A heat sealer's sprung press head needs a part that tells two slotted optical sensors when the head is fully raised and when its springs, 15.8 N/mm together, have yielded 4 mm past their preload, at 190 N. Taking x and y from the lead screw's axis (y to the rear) and z from the top of the head's pressure plate, the part sits on that plate at two M3 threads at x = 22.5 and 33.5, y = 35 mm, and must leave a key's way open at x = 28, y = 36 mm. Both sensor slots are 5 mm wide, centred on x = 40 mm and open to the rear from y = 28.5 to 35 mm, with beams between y = 31.5 and 35 mm: one rides on the crosshead at z = 75 mm and sinks as the springs yield, the other is fixed at z = 103 mm with the head raised; 1,500 a year.

One bent strip can serve both sensors, because their slots stand one above the other. It is laser-cut from 1 mm stainless steel and bent once. Stainless needs no paint, so the edge that sets the force stays where the laser cuts it.

The upright leg is 10 mm wide and runs in the middle of the slots, with 2 mm free on each side. Its tip is at 105 mm, 2 mm above the upper beam, so that sensor is blocked only when the head is up.

A window from 71 to 79 mm lets the lower beam through at rest. After 4 mm of compression the window's foot cuts the beam and the motor stops. An error of 0.5 mm there changes the force by 0.5 × 15.8 = 8 N.

The foot has two 3.4 mm holes for the screws and a third for the key. The nearest hole ends 3.3 mm before the bend.

CAD program (OpenSCAD, mm):

```openscad
// Flag. Its tip shows the raised head; the foot of its window shows the springs' overtravel.

$fn = 96;

PLATEN = [114, 80, 14];
PLATEN_Z = 166;
HEATER_X = 28;
SENSOR_X = 44;
SET_SCREWS = [for (x = [HEATER_X, -HEATER_X, SENSOR_X]) [x, 36]];
SPACER_H = 10;
SHIELD_T = 1;
PRESSURE_PLATE = [116, 80, 8];
SHOULDER_L = 80;
CROSSHEAD = [126, 52, 10];
BRIDGE_Z = 298;
BRIDGE_T = 8;
FORK_X = 40;
FLAG_Y = 35;
FLAG_W = 10;
OVERTRAVEL = 4;
FLAG_SCREWS = [for (x = [17.5, 6.5]) [FORK_X - x, FLAG_Y]];
PLATEN_TOP = PLATEN_Z + PLATEN[2];
SHIELD_Z = PLATEN_TOP + SPACER_H;
SEAT_Z = SHIELD_Z + SHIELD_T + PRESSURE_PLATE[2];
HEAD_Z = SEAT_Z + SHOULDER_L;
BEAMS = [HEAD_Z - CROSSHEAD[2] / 2, BRIDGE_Z + BRIDGE_T / 2];

t = SHIELD_T;
beam = BEAMS[0] - SEAT_Z;
x = FORK_X + t / 2;
eps = 0.01;

function arc(c, r, from, to, n = 24) =
    [for (i = [0 : n]) let (a = from + (to - from) * i / n) c + r * [cos(a), sin(a)]];

// Holes down through a sheet whose underside is at z = 0
module holes(points, d, depth) {
    for (p = points)
        translate([p[0], p[1], -eps])
            cylinder(d = d, h = depth + 2 * eps);
}

// Side view of a foot from x0 to the outside face x1, a square bend and its leg
module flange(x0, x1, height, t, r) {
    c = [x1 - r - t, r + t];
    polygon(concat(
        [[x0, 0]],
        arc(c, r + t, -90, 0),
        [[x1, height], [x1 - t, height]],
        arc(c, r, 0, -90),
        [[x0, t]]
    ));
}

module flag() {
    difference() {
        translate([0, FLAG_Y, 0])
            rotate([90, 0, 0])
                linear_extrude(FLAG_W, center = true)
                    flange(FLAG_SCREWS[0][0] - 4, x, BEAMS[1] + 2 - SEAT_Z, t, t);

        // Window
        translate([x - t - eps, FLAG_Y - 3.5, beam - OVERTRAVEL])
            cube([t + 2 * eps, 4, OVERTRAVEL + 4]);

        holes(concat(FLAG_SCREWS, [SET_SCREWS[0]]), 3.4, t);
    }
}

flag();
```
